- Job: sheets of this kind form the core that carries a servo rotor's magnets on its shaft.
- Everything is measured from the shaft axis.
- Shaft: seat 22.06, pressed in, with two opposite grooves 3 wide, their floors 9.7 from the axis. The core first passes a 20 mm neck.
- Magnets: two rows of eight, each row 27 long, inner face at radius 17, each covering 41°. The second row is turned 7.5° against the first.
- Core length 55, in two equal packs, one under each row.
- 7.16 N m peak, 4500 rpm.
- 3.3 million sheets a year.

The core is built from 0.5 mm sheets, 110 for 55 mm, so that both packs come from one stamping tool. Bore and outline are cut in one stroke, so they are concentric and the magnets run true.

The outside is 34 across, which gives the magnets their 17 mm seat and leaves 6 mm of iron round the shaft. Eight magnets of 41° leave 4° between neighbours, 1.19 mm at that radius. A rib 1 wide and 0.8 high stands in each gap and places the magnets for gluing.

Two opposite tabs, 2.9 wide and 0.8 high, clock the sheet in the shaft's grooves. They reach in to radius 10.2 and so clear the neck by 0.2.

The ribs stand 3.75° off the position that would be symmetrical to the tabs. Turned over, the same sheet puts them 3.75° the other way, and the two rows are 7.5° apart without a second tool.

CAD program (FreeCAD, mm):

```python
"""Rotor lamination. Its tabs stand half the skew off a pole, so that the second stack, turned over, is offset by the whole."""

import FreeCAD as App
import Part
from FreeCAD import Vector

sheet = 0.5
poles, skew = 8, 7.5
core_d, core_bore = 34, 22
core_rib = (1, 0.8)  # between the magnets: width, height
core_tab = (2.9, 0.8)  # two, opposite for balance, pass over the shaft's neck and clock the rows in its grooves: width, height


def polar_pads(size, corner, radius, count, start_angle=0):
    """Rounded pads centred on a circle, reaching size's height to either side of it."""
    width, height = size
    pad = Part.makeBox(2 * height, width, sheet, Vector(radius - height, -width / 2, 0))
    upright = [e for e in pad.Edges if e.BoundBox.ZLength > sheet / 2]
    pad = pad.makeFillet(corner, upright)
    return [pad.rotated(Vector(0, 0, 0), Vector(0, 0, 1), start_angle + i * 360 / count) for i in range(count)]


rib_angle = (skew + 360 / poles) / 2

# The seam of the disc lies under a rib, that of the bore under a tab
lamination = Part.makeCylinder(core_d / 2, sheet).rotated(Vector(0, 0, 0), Vector(0, 0, 1), rib_angle)
lamination = lamination.multiFuse(polar_pads(core_rib, 0.25, core_d / 2, poles, rib_angle)).removeSplitter()
lamination = lamination.cut(Part.makeCylinder(core_bore / 2, sheet))
lamination = lamination.multiFuse(polar_pads(core_tab, 0.3, core_bore / 2, 2)).removeSplitter()

result = lamination
Part.show(result)
```
